A tilt cylinder hangs by its rear eye between two of these pieces, on the hanger of a slab lifter. Measure everything from the pin's axis.
- Pin: 20 mm in diameter. The cylinder's eye is 32 mm wide and swings by 7°.
- The piece is welded to a flat plate behind the pin. The plate's face leans: it runs from 42 mm behind and 17 mm below the axis to 62 mm behind and 31 mm above.
- The cylinder's square flange begins 36 mm below the axis; stay clear of it.
- The cylinder pushes or pulls with up to 3.9 kN, shared by two pieces.
- A hanger has two cylinders side by side, each on its own pin. The pins must lie in one line and go in without binding, although the four pieces are welded.
- 600 a year, painted with the hanger.

The force is vertical and the plate is about 52 mm behind it, so this is a short cantilever. I make it 10 mm thick and let it grow from a 23 mm radius round the pin to 48 mm along the weld. At the root, 1960 N x 52 mm gives 102 N m on a section modulus of 10 x 48² / 6 = 3840 mm³, or 27 MPa. S355 has plenty in hand.

The 23 mm radius leaves 13 mm of steel round the hole and stays well above the cylinder's flange. The rear edge is cut to the plate's lean, so the weld has no gap to fill.

A laser cuts the outline from plate; nothing is bent. The pin's hole is finished only on the welded hanger, drilled and reamed in line through all four pieces, because welding would shift holes made beforehand.

The part in CadQuery (millimetres):

```python
"""Lug. The origin is on the cylinder's pin."""

from math import cos, radians, sin
import cadquery as cq

HEAD_Y = 11
HEAD_BEND_Z = 768
HEAD_BEND = 22
HEAD_BEND_R = 45
HEAD_SKIRT = 52
LUG_T = 10
LUG_R = 23
PIN_Y = -54
PIN_Z = 720
PIN_D = 20


def skirt(down, out=0):
    """(y, z) on the leaning skirt of the head plate: down from its bend, and out from its front face."""
    a = radians(HEAD_BEND)
    return (HEAD_Y - HEAD_BEND_R + (HEAD_BEND_R - out) * cos(a) - down * sin(a), HEAD_BEND_Z - (HEAD_BEND_R - out) * sin(a) - down * cos(a))


low, high = ((y - PIN_Y, z - PIN_Z) for y, z in (skirt(HEAD_SKIRT - 1), skirt(3)))

result = (
    cq.Workplane("YZ")
    .polyline([(0, -LUG_R), low, high, (0, LUG_R)])
    .threePointArc((-LUG_R, 0), (0, -LUG_R))
    .close()
    .moveTo(0, 0)
    .circle(PIN_D / 2)
    .extrude(LUG_T / 2, both=True)
)
```
